- Shaft of a small belt drive that turns reagent carousels and a tube rocker in a wet laboratory robot.
- Datum: top face of the bearing housing, heights upward.
- Two ball bearings, bore 10, inner rings 12.8 mm outside; their outer ends lie at +1 and −16, with a spacer between the inner rings.
- A pulley sits from 1 to 18, its M4 set screw at 14.
- The driven hub starts at 18, with its set screw at 22; on the rocker, a block fills 18 to 34, with its set screw at 26.
- On most carousels a removable table sits above the hub from 26 to 44, centred on the shaft. A hand knob with an M5 stud, reaching down to 24, pulls it tight.
- Torque: 1.2 N·m, 1.6 N·m at peak; 30 rpm.
- 750 a year.

The knob's pull should not load the balls. So the shaft has a head at its lower end, 12 mm across, which bears on the lower inner ring only. Tightening the knob then clamps table, hub, pulley, rings and spacer into one stack against that head.

I turn it from stainless 304, since reagents drip here. The diameter is 9.99 mm for the 10 mm bearings. Peak torque gives 16 × 1,600 / (π × 10³) = 8 MPa in the plain shaft and less than twice that at the flat, so the bearing sets the size, not strength.

The shaft ends at height 34. That leaves 8 mm to centre the table, 10 mm of thread for the knob's stud, and an end flush with the rocker's block. The M5 thread is 12 mm deep.

A flat 1 mm deep is milled from height 8 to the top. All set screws bear on it, and the burrs they raise stay below the round, so hubs still pull off.

CAD program (CadQuery, mm):

```python
"""Spindle."""

import cadquery as cq

PITCH = {2: 0.4, 2.5: 0.45, 3: 0.5, 4: 0.7, 5: 0.8, 6: 1, 8: 1.25, 10: 1.5}  # ISO 261 coarse threads
DRILL_POINT = 0.3  # height of a 118 degree point, in diameters


def lathe(profile):
    """A solid of revolution about z through the points (r, z)."""
    return cq.Workplane("XZ").polyline(profile).close().revolve(360, (0, 0, 0), (0, 1, 0))


def tap(m, depth):
    """The tool for a blind tapped hole down from the origin, with its tap drill's hole and point under it."""
    d, drilled = m - PITCH[m], depth + 3 * PITCH[m]
    return lathe([
        (0, 0),
        (m / 2, 0),
        (m / 2, -depth),
        (d / 2, -depth),
        (d / 2, -drilled),
        (0, -drilled - DRILL_POINT * d),
    ])


BEARING = (10, 19, 5, 21, 1)  # F6800: bore, outside, width, flange and its thickness
DRIVE_T = 15
SPINDLE_L = 34
SPINDLE_FLAT, SPINDLE_HEAD = 4, -DRIVE_T - BEARING[4]


def spindle_profile(length):
    r = BEARING[0] / 2 - 0.005
    return [(5.6, SPINDLE_HEAD - 4), (6, SPINDLE_HEAD - 3.6), (6, SPINDLE_HEAD), (r, SPINDLE_HEAD), (r, length - 0.5), (r - 0.5, length)]


length = SPINDLE_L

flat = (
    cq.Workplane("XY")
    .box(20, 10 - SPINDLE_FLAT, length - 8, centered=(True, False, False))
    .translate((0, SPINDLE_FLAT, 8))
)

shaft = (
    lathe([(0, SPINDLE_HEAD - 4), *spindle_profile(length), (0, length)])
    .cut(flat)
    .cut(tap(5, 12).translate((0, 0, length)))
)

result = shaft
```
